At the front of a drive's control unit, the lid has a lug. I want a keeper that ties this lug to the base, as a backstop should the lid start to lift. It is fitted once with screws, not worked by hand.

Heights are from the deck under the unit, widths from the lug's middle, depths from the unit's front face. The lug is 15.5 wide, stands out 3.2 and runs from height 11.3 to 16.6; above 14.9 its front slopes back, which leaves a flat top 0.8 deep. Lid and base are painted die castings. The base offers two seats facing down at height 3.7, each 9.3 wide, centred at ±15.5. An M3 lid screw passes upward through each, 4.7 behind the front; its button head is 5.7 across and 1.65 high, and must clear what lies below. That is the motor, whose top is 12 under the deck's level; the deck itself starts 60.5 behind the front. Each screw clamps with about 500 N.

Indoor machine use, with splashes. 6,000 a year.

The keeper has to hook over the lug and under the base, and its feet are squeezed by the screws. I mould it in PA6-GF30, which is stiff and stands that pressure: 500 N over the ring under the head, 16.4 mm², is 30 MPa. Some creep is likely, so the screws need a locking patch.

The tab is 40 mm wide and 3.5 mm thick, so the lug stays just below its face. The window is 18 mm wide and ends at height 17.0. The bar above it stops the lid after 0.4 mm of lift. The gap needs that much: two castings and a moulding, each good to about ±0.1 mm, can take up 0.3 mm, and paint about 0.1 mm more. With a gap of only 0.1 mm, the bar could sit up to 0.3 mm too low, and some keepers would not go over the lug. The tab's top is at height 19.1, 2.1 mm above the window. The lid's gasket holds it 0.5 mm high until it is screwed down, so its four other screws must be tight before the keeper goes on.

Two feet reach back under the base. The seat is 3.7 mm above the deck's level. A foot 2 mm thick and the head's 1.65 mm end 0.05 mm above that level, about 12 mm clear of the motor. Their 3.4 mm holes run across the die's opening and need a slide. The gate is on the upper bar, which puts the window's weld line in the sill, away from the bar that the lug pushes on. Each foot gets another weld line behind its hole, where the screw squeezes it.

The model, in FreeCAD:

```python
"""Latch. The catch tab; z = 0 lies on the control unit's front, and its feet reach back under the base.

x = 0 is the lug's middle, y points up with the deck at y = 82, and z points out from the front.
"""

import math
import FreeCAD as App
import Part
from FreeCAD import Vector

CLEARANCE = {2.5: 2.9, 3: 3.4, 4: 4.5}
DECK = 82
LOBE_R = 4.7
LATCH_W = 40
LATCH_T = 3.5
LATCH_TOP = 101.1
LATCH_CROWN = (20, 1.6)
LATCH_WINDOW, LATCH_LEG, LATCH_ARCH, LATCH_FOOT = (18, 91.2, 99), 5, 86.4, (9, 2)  # the window ends 0.4 above the lug
LID_SEAT = 85.7


def rounded(width, height, radius, at=(0, 0)):
    """Corners of a rounded rectangle as (x, y, radius), counter-clockwise."""
    x, y = at
    return [(x + i * width / 2, y + j * height / 2, radius) for i, j in ((-1, -1), (1, -1), (1, 1), (-1, 1))]


def section(corners, inset, z):
    """Wire at height z through counter-clockwise (x, y, radius) corners, with every side moved inwards by inset."""
    points = [Vector(x, y, z) for x, y, _ in corners]
    bends = []
    for i, (_, _, radius) in enumerate(corners):
        before = (points[i] - points[i - 1]).normalize()
        after = (points[(i + 1) % len(points)] - points[i]).normalize()
        n1, n2 = Vector(-before.y, before.x, 0), Vector(-after.y, after.x, 0)
        corner = points[i] + (n1 + n2) * (inset / (1 + n1.dot(n2)))
        if radius == 0:
            bends.append((corner, None, corner))
            continue
        turn = math.copysign(1, before.cross(after).z)
        r = radius - turn * inset
        reach = r * math.tan(before.getAngle(after) / 2)
        start, end = corner - before * reach, corner + after * reach
        centre = start + n1 * (turn * r)
        middle = centre + (corner - centre).normalize() * r
        bends.append((start, middle, end))
    edges = []
    for i, (start, middle, end) in enumerate(bends):
        if middle is not None:
            edges.append(Part.Arc(start, middle, end).toShape())
        edges.append(Part.LineSegment(end, bends[(i + 1) % len(bends)][0]).toShape())
    return Part.Wire(edges)


def drafted(corners, depth, angle):
    """The outline extruded from z = 0 with draft: a positive angle narrows it away from its plane."""
    inset = abs(depth) * math.tan(math.radians(angle))
    return Part.makeLoft([section(corners, 0, 0), section(corners, inset, depth)], True, True)


half, (crown, fall), (width, sill, head), (foot, foot_t) = LATCH_W / 2, LATCH_CROWN, LATCH_WINDOW, LATCH_FOOT
low = DECK + 0.4
tab = [(-half, low, 1), (LATCH_LEG - half, low, 1), (LATCH_LEG - half, LATCH_ARCH, 1), (half - LATCH_LEG, LATCH_ARCH, 1),
       (half - LATCH_LEG, low, 1), (half, low, 1),
       (half, LATCH_TOP - fall, 1), (crown / 2, LATCH_TOP, 0), (-crown / 2, LATCH_TOP, 0), (-half, LATCH_TOP - fall, 1)]
latch = drafted(tab, LATCH_T, 1.5)
latch = latch.makeFillet(0.6, [e for e in latch.Edges if e.BoundBox.ZMin > LATCH_T - 0.1])
latch = latch.cut(drafted(rounded(width, head - sill, 0.6, (0, (sill + head) / 2)), LATCH_T, -1.5))
for side in (-1, 1):
    x = side * (half - foot / 2)
    outline = rounded(foot, foot_t, 0.3, (x, LID_SEAT - foot_t / 2))
    latch = latch.fuse(drafted(outline, 1.5, 0.6)).removeSplitter()
    latch = latch.fuse(drafted(outline, 0.6 - 2 * LOBE_R, 0.6)).removeSplitter()
    latch = latch.cut(Part.makeCylinder(CLEARANCE[3] / 2, foot_t, Vector(x, LID_SEAT, -LOBE_R), Vector(0, -1, 0)))

result = latch
Part.show(result)
```
